We need the fairing between a thruster's body and its propeller duct: it carries the duct and leads cooling water over the motor housing, which sheds 15 W. 2,000 a year, fresh and sea water, 7 N of thrust either way.

Datum: the housing's end face, z towards the propeller. The housing is 31.3 in diameter up to z = 0, then a neck of 13 runs to z = 16. Its face has M2.5 threads at radius 11.5, at 135° and 315°, and M3 screw heads, 5.5 wide and 3 high, at radius 9.5, at 45° and 225°. The 35 mm pod around it ends at z = -1.6.

The duct is moulded ABS. Its mouth is at z = 17, 38.4 inside and 41.2 outside, narrowing to 35.2 inside at z = 23. The propeller's 10 mm hub starts at z = 19. The fairing must come off for service.

Shape and volume point to moulding, and ABS lets the duct be joined with solvent cement. The part is a hollow cone that continues the pod's 35 mm and shrinks to 18 mm at the neck's end, 3 mm short of the hub.

Two bosses inside stand on the housing's face and take M2.5 screws, sunk in wells, so the tail comes off with its duct. The seat is on metal, and a 0.6 mm seam stays open to the pod.

Water enters by two 7 mm notches in the rim at 45° and 225°, washes the housing's face and leaves round the neck through a 0.8 mm gap. Both openings come to about 35 mm², so neither chokes the other.

Four fins, 2.2 mm thick at the rim and drafted to 1.8 mm at the duct's mouth, stand at 0°, 90°, 180° and 270°, clear of screws and notches. They end in tabs that reach 4 mm into the duct's mouth, which centre it and give the cement a surface.

The model, in FreeCAD:

```python
"""Tail. The housing's end face, the brief's z = 0, lies at z = 25 here."""

import math
import FreeCAD as App
import Part
from FreeCAD import Vector

CLEAR = {2: 2.4, 2.5: 2.9, 3: 3.4, 4: 4.5, 5: 5.5}  # clearance holes by screw size
POD_D = 35
TAIL_AT = 24
BORE_DRAFT = 0.6
BARREL_D = 31.3
PLUG_END = 25
NECK_END = 41
TAIL_BOLT_R = 11.5
TAIL_BOSS_D = 7.4
TAIL_WELL_D = 5
TAIL_SEAT = 28
TAIL_BOLTS = [(-way * TAIL_BOLT_R * math.cos(math.pi / 4), way * TAIL_BOLT_R * math.sin(math.pi / 4)) for way in (1, -1)]
INLET_W, INLET_H, OUTLET_D, TAIL_TIP_D = 7, 3.5, 14.6, 18  # cooling water enters by two notches, washes the housing and leaves round its neck
DUCT_AT = 42
DUCT_D = 42
DUCT_MOUTH = 38.4
DUCT_THROAT = 35.2
DUCT_THROAT_AT = 48
FINS, FIN_T, FIN_TIP, FIN_TAB = 4, 2.2, 20.6, 4
FIN_EDGE = [(POD_D / 2, TAIL_AT), (18.6, 33), (FIN_TIP, DUCT_AT)]

ORIGIN = Vector(0, 0, 0)
Z_AXIS = Vector(0, 0, 1)


def turned(profile, via=None):
    """The solid of a half section (radius, z) about Z; its last side is an arc if it has a point to pass via."""
    points = [Vector(r, 0, z) for r, z in profile]
    if via:
        last = Part.Arc(points[-1], Vector(via[0], 0, via[1]), points[0])
    else:
        last = Part.LineSegment(points[-1], points[0])
    wire = Part.Wire(Part.makePolygon(points).Edges + [last.toShape()])
    return Part.Face(wire).revolve(ORIGIN, Z_AXIS, 360)


def lean(height, degrees):
    return height * math.tan(math.radians(degrees))


def drafted_block(radius, length, width, height, degrees):
    """A block on z = TAIL_AT, centred at radius on X, whose four sides lean inwards."""
    wires = []
    for z, inset in ((TAIL_AT, 0), (TAIL_AT + height, lean(height, degrees))):
        x, y = length / 2 - inset, width / 2 - inset
        wires.append(Part.makePolygon([Vector(radius - x, -y, z), Vector(radius + x, -y, z), Vector(radius + x, y, z),
                                       Vector(radius - x, y, z), Vector(radius - x, -y, z)]))
    return Part.makeLoft(wires, True, True)


def boss_outline(r, z):
    """A slot of end radius r, from the bolt circle outwards along X."""
    near, far = TAIL_BOLT_R, TAIL_BOLT_R + TAIL_BOSS_D
    return Part.Wire([
        Part.Arc(Vector(near, r, z), Vector(near - r, 0, z), Vector(near, -r, z)).toShape(),
        Part.LineSegment(Vector(near, -r, z), Vector(far, -r, z)).toShape(),
        Part.Arc(Vector(far, -r, z), Vector(far + r, 0, z), Vector(far, r, z)).toShape(),
        Part.LineSegment(Vector(far, r, z), Vector(near, r, z)).toShape(),
    ])


def tail_room():
    """The inside of the cone, round the two bosses that stand on the housing."""
    room = turned([(0, TAIL_AT), (BARREL_D / 2 + 0.15, TAIL_AT), (BARREL_D / 2 + 0.1, PLUG_END + 0.5), (13.6, 30), (11, 34.5), (OUTLET_D / 2 + 0.05, NECK_END - 2.8),
                   (OUTLET_D / 2, NECK_END), (0, NECK_END)])
    boss = Part.makeLoft([boss_outline(TAIL_BOSS_D / 2, PLUG_END),
                          boss_outline(TAIL_BOSS_D / 2 + lean(NECK_END - PLUG_END, BORE_DRAFT), NECK_END)], True, True)
    for angle in (135, 315):
        room = room.cut(boss.rotated(ORIGIN, Z_AXIS, angle))
    return room


def tail_wells():
    """The room of the tail's two screws."""
    well = turned([(0, PLUG_END), (CLEAR[2.5] / 2, PLUG_END), (CLEAR[2.5] / 2 + 0.05, TAIL_SEAT), (TAIL_WELL_D / 2, TAIL_SEAT),
                   (TAIL_WELL_D / 2 + lean(DUCT_AT - TAIL_SEAT, BORE_DRAFT), DUCT_AT), (0, DUCT_AT)])
    return [well.translated(Vector(x, y, 0)) for x, y in TAIL_BOLTS]


def tail_inlets():
    inlet = drafted_block(BARREL_D / 2, INLET_W, INLET_W, INLET_H, 3)
    return [inlet.rotated(ORIGIN, Z_AXIS, angle) for angle in (45, 225)]


tab = DUCT_MOUTH / 2 - (DUCT_MOUTH - DUCT_THROAT) / 2 * FIN_TAB / (DUCT_THROAT_AT - DUCT_AT)
fin_ring = turned([FIN_EDGE[-1], (DUCT_MOUTH / 2, DUCT_AT), (tab, DUCT_AT + FIN_TAB), (tab - 1.2, DUCT_AT + FIN_TAB), (tab - 1.5, DUCT_AT),
                   (OUTLET_D / 2 + 0.5, NECK_END - 0.5), (OUTLET_D / 2 + 0.5, TAIL_AT), FIN_EDGE[0]], via=FIN_EDGE[1])
blade = drafted_block(DUCT_D / 3, DUCT_D / 2, FIN_T, 30, 0.7)
fins = [fin_ring.common(blade.rotated(ORIGIN, Z_AXIS, i * 360 / FINS)) for i in range(FINS)]

part = turned([(TAIL_TIP_D / 2, NECK_END), (0, NECK_END), (0, TAIL_AT), (POD_D / 2, TAIL_AT)], via=(14.6, 33.5))
part = part.multiFuse(fins).removeSplitter()
for room in [tail_room()] + tail_wells() + tail_inlets():
    part = part.cut(room)

result = part.removeSplitter()
Part.show(result)
```
